A magnetic-fluid brake needs a path for its flux through the middle of its coil. Lengths are from the coil's middle, along its axis.

- Coil: 22.1 mm inside, 20 mm long, slid on from one end with its leads attached.
- Pole plates touch both ends, at ±10 mm. Each has a centred blind bore, 8 mm across and 3.5 deep, from which a 3 mm hole leads on outward.
- The part must carry 0.55 mWb from plate to plate and hold the plates in line.
- Two leads, each 1.1 mm thick, start at the coil's inner face and must leave along the axis through the 3 mm hole of the left plate.
- The brake's torque bypasses this part.
- Surroundings: potted, beside oil-based fluid.
- 1,500 a year.

The flux sets the section. A 22 mm round with a 3 mm bore has 373 mm², so 0.55 mWb gives about 1.5 T. Free-cutting steel carries that, turns quickly and costs little. Nickel plating keeps rust away.

The body is 20 mm long, so its end faces meet the pole plates. A spigot at each end, 8.03 mm across and 3 mm long, presses into the plate's 8 mm bore and centres it, with 0.5 mm left at the bottom. Its tip is chamfered to start the press.

The leads need a way in. A 3 mm cross hole, 4 mm to the left of the middle, runs from the surface to the axial bore. Flux density is highest there, at about 1.6 T. From the left end a groove 3.2 mm wide and 2.4 deep runs to that hole, and the leads lie in it while the coil slides on.

The part in build123d (millimetres):

```python
"""Core. z runs along the coil's axis from its middle. The left plate is at -z; LEFT and RIGHT below are directions across the axis."""

import math
from typing import NamedTuple
from build123d import *

class Drilled(NamedTuple):
    """A hole, to the depth of its full diameter. kind: drill, flat (flat bottom), ball (round bottom), ream, bore, tap or lead (a lead-in alone)."""
    at: tuple
    way: tuple
    d: float
    depth: float
    kind: str = "drill"
    thread: float = 0
    pitch: float = 0
    sink: float = 0


class Round(NamedTuple):
    """A turned form along z. Outlines are (diameter, z), or (diameter, z, radius) at the end of an arc.
    Grooves are (diameter, from, to); threads are (diameter, pitch, from, to), starting at the free end."""
    outside: list
    inside: list = []
    grooves: list = []
    inner_grooves: list = []
    threads: list = []
    inner_threads: list = []


def rect(a0, a1, b0, b1, radius=0):
    return [(a0, b0, radius), (a1, b0, radius), (a1, b1, radius), (a0, b1, radius)]


UP = (0, 0, 1)
RIGHT = (0, 1, 0)
LEFT = (0, -1, 0)
COARSE = {2: 0.4, 2.5: 0.45, 3: 0.5, 4: 0.7, 5: 0.8, 6: 1, 8: 1.25}
LEAD_IN = 0.5
STACK_HALF = 10
CORE_D = 22
CORE = Round([(7.4, -13), (8.03, -12.5), (8.03, -STACK_HALF), (CORE_D, -STACK_HALF), (CORE_D, STACK_HALF), (8.03, STACK_HALF), (8.03, 12.5), (7.4, 13)], [(3, -13), (3, 13)])
CORE_HOLES = [Drilled((0, CORE_D / 2, -4), LEFT, 3, CORE_D / 2 - 0.5)]  # for the coil's leads, which are potted all the way out through the pole plate
CORE_GROOVE = (3.2, 2.4)  # width and depth: the leads lie in it while the coil slides on


def corners(points, close):
    """Lines through points; a third number rounds that corner."""
    spots, edges, count = [Vector(p[0], p[1]) for p in points], [], len(points)
    ends = []
    for k, point in enumerate(points):
        here = spots[k]
        if len(point) < 3 or not point[2]:
            ends.append((here, here))
            continue
        before, after = (spots[k - 1] - here).normalized(), (spots[(k + 1) % count] - here).normalized()
        half = math.acos(before.dot(after)) / 2
        run = point[2] / math.tan(half)
        ends.append((here + before * run, here + after * run))
        edges.append(Edge.make_three_point_arc(ends[-1][0], here + (before + after).normalized() * (point[2] / math.sin(half) - point[2]), ends[-1][1]))
    for (_, a), (b, _) in zip(ends, ends[1:] + ends[:1] if close else ends[1:]):
        if (b - a).length > 1e-6:
            edges.append(Edge.make_line(a, b))
    return Wire.combine(edges)[0]


def outline(points, plane=Plane.XY):
    with BuildSketch(plane) as sketch:
        add(Face(corners(points, True)))
    return sketch.sketch


def across(points, y0, y1, mode=Mode.ADD):
    """A side outline (x, z), extruded from y0 to y1."""
    extrude(outline(points, Plane.XZ.offset(-y0)), y1 - y0, dir=RIGHT, mode=mode)


def rod(at, way, d, length, mode=Mode.ADD):
    add(Solid.make_cylinder(d / 2, length, Plane(at, z_dir=way)), mode=mode)


def drill(holes):
    """Cuts holes; threads are plain, at their major diameter."""
    tools = []
    for hole in holes:
        r = hole.d / 2
        core = r - (hole.pitch or COARSE[hole.d]) / 2 if hole.kind == "tap" else r
        wall = [(hole.sink / 2, 0), (r, hole.sink / 2 - r)] if hole.sink else [(r + LEAD_IN * (hole.kind == "lead"), 0)]
        if hole.kind == "tap" and hole.thread < hole.depth:
            wall += [(r, hole.thread), (core, hole.thread)]
            r = core
        point = 0.6 * r if hole.kind in ("drill", "ream") or hole.kind == "tap" and hole.d < 10 else 0
        section = Face(Wire.make_polygon([(a, 0, b) for a, b in [(0, 0), *wall, (r, hole.depth), (0, hole.depth + point)]]))
        tools.append(Solid.revolve(section, 360, Axis.Z).moved(Plane(hole.at, z_dir=hole.way).location))
        if hole.kind == "ball":
            tools.append(Solid.make_sphere(r, Plane(hole.at, z_dir=hole.way).offset(hole.depth), 0, 90))
    for tool in tools:
        add(tool, mode=Mode.SUBTRACT)


def half_section(line):
    with BuildSketch(Plane.XZ) as sketch:
        with BuildLine():
            for a, b in zip([(0, line[0][1]), *line], [*line, (0, line[-1][1])]):
                if len(b) > 2:
                    RadiusArc((a[0] / 2, a[1]), (b[0] / 2, b[1]), -b[2])
                elif a[:2] != b:
                    Line((a[0] / 2, a[1]), (b[0] / 2, b[1]))
            Line((0, line[-1][1]), (0, line[0][1]))
        make_face()
    return sketch.sketch


def turn(form):
    """Revolves a turned form, and cuts its bore and grooves."""
    revolve(half_section(form.outside), Axis.Z)
    if form.inside:
        revolve(half_section(form.inside), Axis.Z, mode=Mode.SUBTRACT)
    for d, z0, z1 in form.grooves:
        revolve(outline(rect(d / 2, d / 2 + 20, z0, z1), Plane.XZ), Axis.Z, mode=Mode.SUBTRACT)
    for d, z0, z1 in form.inner_grooves:
        rod((0, 0, z0), UP, d, z1 - z0, Mode.SUBTRACT)


def turned(form, holes=()):
    with BuildPart() as part:
        turn(form)
        drill(holes)
    return part.part


width, depth = CORE_GROOVE
with BuildPart() as part:
    add(turned(CORE, CORE_HOLES))
    across(rect(-width / 2, width / 2, -STACK_HALF - width, CORE_HOLES[0].at[2] + width / 2, width / 2), CORE_D / 2 - depth, CORE_D, Mode.SUBTRACT)

result = part.part
```
